Inside a small robot's head, a battery has to sit between the display and the main circuit board. Design the carrier for battery and board; 300 a year.

Datum: the middle of the carrier's front face, seen from behind; x right, y up, z toward you, mm.

- It rests on two bosses with holes for 2 mm screws at x ±17. Ribs 1.6 thick stand at y ±7, from x ±17 outward, and should place it.
- It goes in from behind, past corner bosses that start at x ±14, y ±10.7. The opening there is 39.2 wide.
- Battery: soft pouch, 31.5 × 20 × 5, 6.5 g, held by 1 mm foam tape. Nothing hard may press into it.
- Board: front at z 14.8, about 4 g, 2.2 holes at x 10.4, y ±13.1; it is free to rest at x −9.5, y ±12.2.

The head may fall 0.75 m to the floor.

The fall decides the fixing. Stopped in 2 mm, it is 375 g; battery, board and carrier weigh about 14 g, so they pull with about 50 N. One screw at each end, in line with the battery's middle, takes 25 N with 4.2 mm of thread in its boss.

Those screws lie at the ends of the battery's bed. The plate is therefore 4 mm thick, and the heads sit 0.6 mm below its surface, under the tape.

The plate is 38 × 20.8 mm, with tabs above and below only where the corner bosses leave room. Its straight sides pass those bosses with 0.3 mm. The four corners between plate and tabs have radii of 0.3 mm, which gives 0.3 mm there too; 1 mm radii would leave the bosses' edges only 0.01 mm, and the carrier might jam on the way in. Four notches fit the ribs with 0.15 mm of play. Fences 4 mm high leave the pouch 0.5 mm on each long side.

Two 4.6 mm posts take the board's screws and two 3 mm posts support its other end, all 14.8 high. It is a PLA filament print, made flat with the posts up; extra perimeters make the posts solid for the threads.

The part in CadQuery (millimetres):

```python
"""Cell tray."""

import cadquery as cq

SIDES = (-1, 1)
PLAY = 0.15  # a side, round the ribs
MOUTH = 0.3
RAIL_Z = 7
RAIL_T = 1.6
RAIL_X = 17
PILOT_D = 1.6
PILOT_L = 6
CLEAR_D = 2.4
SINK_D = 4.3
CELL_W = 20
CELL_ROOM = 0.5
TRAY_Y, TRAY_W, TRAY_T, FENCE_T, FENCE_H = -13.8, 38, 4, 1.2, 4
TRAY_SCREW_X, TRAY_FLOOR = 17, 1.8  # a screw at each end of the cell, its head sunk below the tray's bed
STANDOFF_D, REST_D, REST_AT = 4.6, 3, (-9.5, 12.2)
INNER_R = 0.3  # between plate and tabs, to pass the edges of the corner bosses
WING_H = 20.8
TAB_W = 27.4
CONTROLLER_Y = 1
CONTROLLER_HOLE = (10.4, 13.1)
TRAY_SCREWS = [(s * TRAY_SCREW_X, 0) for s in SIDES]
CONTROLLER_HOLES = [(CONTROLLER_HOLE[0], s * CONTROLLER_HOLE[1]) for s in SIDES]

rise = CONTROLLER_Y - TRAY_Y
fence = CELL_W / 2 + CELL_ROOM + FENCE_T / 2
rests = [(REST_AT[0], s * REST_AT[1]) for s in SIDES]

plate = (
    cq.Workplane("XY")
    .rect(TRAY_W, WING_H)
    .extrude(TRAY_T)
    .union(cq.Workplane("XY").rect(TAB_W, 2 * fence + FENCE_T).extrude(TRAY_T))
    .edges("|Z")
    .filter(lambda e: abs(abs(e.Center().x) - TAB_W / 2) < 1e-3 and abs(e.Center().y) < fence)
    .fillet(INNER_R)
    .union(
        cq.Workplane("XY")
        .center(CONTROLLER_HOLE[0], 0)
        .rect(STANDOFF_D, 2 * CONTROLLER_HOLE[1])
        .extrude(TRAY_T)
    )
    .cut(cq.Workplane("XY").pushPoints(TRAY_SCREWS).circle(CLEAR_D / 2).extrude(TRAY_T))
    .cut(
        cq.Workplane("XY")
        .rarray(2 * (RAIL_X - PLAY + 2), 2 * RAIL_Z, 2, 2)
        .rect(4, RAIL_T + 2 * PLAY)
        .extrude(TRAY_T)
    )
)

# seats for the screws' heads, open to the ends
seats = (
    cq.Workplane("XY", origin=(0, 0, TRAY_FLOOR))
    .pushPoints([(s * (TRAY_SCREW_X + SINK_D / 2), 0) for s in SIDES])
    .slot2D(2 * SINK_D, SINK_D)
    .extrude(TRAY_T - TRAY_FLOOR)
)

fences = (
    cq.Workplane("XY")
    .pushPoints([(0, s * fence) for s in SIDES])
    .rect(2 * CONTROLLER_HOLE[0], FENCE_T)
    .extrude(TRAY_T + FENCE_H)
)

tray = (
    plate.cut(seats)
    .union(fences)
    .union(cq.Workplane("XY").pushPoints(rests).circle(REST_D / 2).extrude(rise))
    .union(cq.Workplane("XY").pushPoints(CONTROLLER_HOLES).circle(STANDOFF_D / 2).extrude(rise))
    .copyWorkplane(cq.Workplane("XY", origin=(0, 0, rise)))
    .pushPoints(CONTROLLER_HOLES)
    .cskHole(PILOT_D, PILOT_D + 2 * MOUTH, 90, PILOT_L)
)

result = tray
```
